Inside a solenoid coil, this part fills the room between winding and steel case, keeps water out and carries the two contacts that plug into a conduit box. 3,000 a year; outdoors, hosed down, winding up to 120 °C.

Measure from the coil's inner end face, and upward from its axis.

- Case: 40 mm bore, 45 outside, with a notch at the top, 24 wide, from 0 to 27. A flux ring closes it from 0 to 4, an end plate from 50 to 54.
- Winding: 37.5 mm, on a bobbin from 4 to 50. Two arms bring the wire's ends up through the notch to the contacts.
- Contacts: 2 mm pins, 32 up and 4.8 to each side, from −11 to 22. The part holds them firm against plugging, and its end face presses their O-rings, 2 × 2, into the box.
- The box's conduit boss passes overhead, at 39.5.

Water must find no gap, and the winding's heat must get out. So I mould the jacket over the wound bobbin inside the closed case. The melt fills the 1.25 mm between winding and case, where air would insulate, and locks wire ends and contacts in place. PPS-GF40 bears the 120 °C lastingly.

A block fills the case's notch and rises to 28.5 mm above the axis. On it stand two turrets, one round each contact, up to 35 mm, which is 4.5 mm below the conduit boss. They are 24.5 mm long, so the contacts' inner ends at 22 are buried, and about 7 mm wide, which leaves some 2.5 mm of plastic on each side of a pin. Their end faces back the O-rings.

From the winding to the turrets' tops would be some 16 mm of solid plastic, which would sink and hold voids. A pocket 18 mm deep, from the block's outer end, thins it. Block and turrets have 1° of draft along the coil's axis, the way the mould opens.

The part in build123d (millimetres):

```python
"""Coil jacket. Moulded into the closed case, which it fills round the winding; its block carries the contacts, which plug into the conduit box."""

from build123d import *

DRAFT = 1
PRESS = 0.05
PIN_PRESS = 0.02
COIL_D = 45
COIL_L = 54
BLOCK_W, BLOCK_L, BLOCK_Y, TURRET_W, TURRET_L, CONTACT_X, CONTACT_Y = 24, 27, 28.5, 6.4, 24.5, 4.8, 32
CASE_BORE = 40
CASE_SEAT = 40.5
CASE_LIP = 0.8
PLATE_T = 4
POCKET_DEPTH = 18
BOBBIN_BORE, BOBBIN_D, BOBBIN_R, GATE_FLAT, WINDING_D, WINDING_Z, LEAD_W, WRAP_D, WRAP_H = 22.5, 24.7, 0.6, 18, 37.5, (5.8, 49), 1, 3.4, 2
TAB_W, TAB_Y, TAB_Z, TERMINAL_D, TERMINAL_L = 16, 25, 5.1, 4.2, 2.8  # on the bobbin's inner flange, flush with the floor of its slots
CONTACT_D, CONTACT_L, CONTACT_OUT, CONTACT_POINT = 2, 33, 11, 0.5
UP, DOWN = (Align.CENTER, Align.CENTER, Align.MIN), (Align.CENTER, Align.CENTER, Align.MAX)
CUT = Mode.SUBTRACT


def turned(profile):
    """A solid of revolution about Z through (diameter, z) points."""
    with BuildPart() as part:
        with BuildSketch(Plane.XZ):
            Polygon(*[(d / 2, z) for d, z in profile], align=None)
        revolve(axis=Axis.Z)
    return part.part


def shaft(profile):
    return turned([(0, profile[0][1]), *profile, (0, profile[-1][1])])


def ring(outer, bore, length, z=0):
    return turned([(bore, z), (outer, z), (outer, z + length), (bore, z + length)])


def rounded(corners):
    with BuildSketch() as sketch:
        Polygon(*[(u, v) for u, v, _ in corners], align=None)
        for u, v, radius in corners:
            if radius:
                fillet(sketch.vertices().sort_by_distance((u, v, 0))[0], radius)
    return sketch.sketch


def neck_roots(spool, neck):
    return [edge for edge in spool.edges().filter_by(GeomType.CIRCLE) if abs(2 * edge.radius - neck) < 0.01]


def both_contacts(y=0, z=0):
    return Locations((-CONTACT_X, y, z), (CONTACT_X, y, z))


def make_winding():
    """The room that the wire fills: its ends run up two slots in the flange and are wrapped round the contacts."""
    low, high = WINDING_Z
    with BuildPart() as winding:
        add(turned([(WINDING_D, low), (WINDING_D, high), (BOBBIN_D, high - 0.15), (BOBBIN_D, low + 0.15)]))
        fillet(neck_roots(winding, BOBBIN_D), BOBBIN_R)
        with BuildSketch(Plane.XY.offset(TAB_Z)):
            with both_contacts():
                Trapezoid(LEAD_W + 0.8, CONTACT_Y - 1.3, 90.75, align=(Align.CENTER, Align.MIN))
            Circle(BOBBIN_D / 2 + LEAD_W, mode=CUT)
        extrude(amount=LEAD_W)
        with both_contacts(CONTACT_Y, TAB_Z):
            add(ring(WRAP_D, CONTACT_D, WRAP_H))
    return winding.part


BOBBIN_CORE = [(BOBBIN_BORE + 0.45, PLATE_T), (BOBBIN_BORE, COIL_L / 2), (BOBBIN_BORE + 0.45, COIL_L - PLATE_T)]


def make_bobbin():
    with BuildPart() as bobbin:
        add(turned([*BOBBIN_CORE, (WINDING_D, COIL_L - PLATE_T), (WINDING_D, PLATE_T)]))
        split(bisect_by=Plane.XZ.offset(GATE_FLAT), keep=Keep.BOTTOM)
        with BuildSketch(Plane.XY.offset(PLATE_T)):  # two arms reach out to the contacts
            Rectangle(TAB_W, TAB_Y, align=(Align.CENTER, Align.MIN))
            with both_contacts(CONTACT_Y):
                Circle(TERMINAL_D / 2)
                Rectangle(TERMINAL_D, CONTACT_Y, align=(Align.CENTER, Align.MAX))
            Circle(BOBBIN_D / 2, mode=CUT)
        extrude(amount=TAB_Z - PLATE_T)
        with both_contacts(CONTACT_Y, PLATE_T):  # the contacts are pressed through these bosses
            Cylinder(TERMINAL_D / 2, TERMINAL_L, align=DOWN)
            Hole((CONTACT_D - PIN_PRESS) / 2)
        add(make_winding(), mode=CUT)
    return bobbin.part


def make_coil_contact():
    with BuildPart() as contact:
        with Locations((0, CONTACT_Y, -CONTACT_OUT)):
            Cylinder(CONTACT_D / 2, CONTACT_L, align=UP)
        chamfer(contact.faces().filter_by(GeomType.PLANE).edges(), CONTACT_POINT)
    return contact.part


FLUX_OUTSIDE = [(CASE_SEAT - 2 * CASE_LIP, 0), (CASE_SEAT + PRESS, CASE_LIP), (CASE_SEAT + PRESS, PLATE_T - 0.5), (CASE_SEAT - 0.4, PLATE_T)]


def case_notch():
    return Pos(0, COIL_D / 2) * Box(BLOCK_W, COIL_D / 2, BLOCK_L, align=UP, mode=Mode.PRIVATE)


with BuildPart() as jacket:
    Cylinder(COIL_D / 2, BLOCK_L, align=UP)
    add(case_notch(), mode=Mode.INTERSECT)
    with BuildSketch():
        w = BLOCK_W / 2
        add(rounded([(w, 14, 0), (w - 0.7, BLOCK_Y, 2.5), (0.7 - w, BLOCK_Y, 2.5), (-w, 14, 0)]))
    extrude(amount=BLOCK_L, taper=DRAFT)
    with BuildSketch():
        with both_contacts(CONTACT_Y - 1.5):
            RectangleRounded(TURRET_W + 0.6, 9, 1.2)
    extrude(amount=TURRET_L, taper=DRAFT)
    with BuildSketch(Plane.XY.offset(BLOCK_L)):
        with Locations((0, BLOCK_Y - 6.8)):
            RectangleRounded(BLOCK_W - 6.5, 10, 2)
        Circle(COIL_D / 2, mode=CUT)
    extrude(amount=-POCKET_DEPTH, taper=DRAFT, mode=CUT)
    add(shaft(FLUX_OUTSIDE), mode=CUT)
    add(shaft([(CASE_BORE, PLATE_T), (CASE_BORE, COIL_L - PLATE_T)]))
    Cylinder(WINDING_D / 2, COIL_L, align=UP, mode=CUT)
    add([make_bobbin(), make_winding()], mode=CUT)
    with both_contacts():
        add(make_coil_contact(), mode=CUT)

result = jacket.part
```
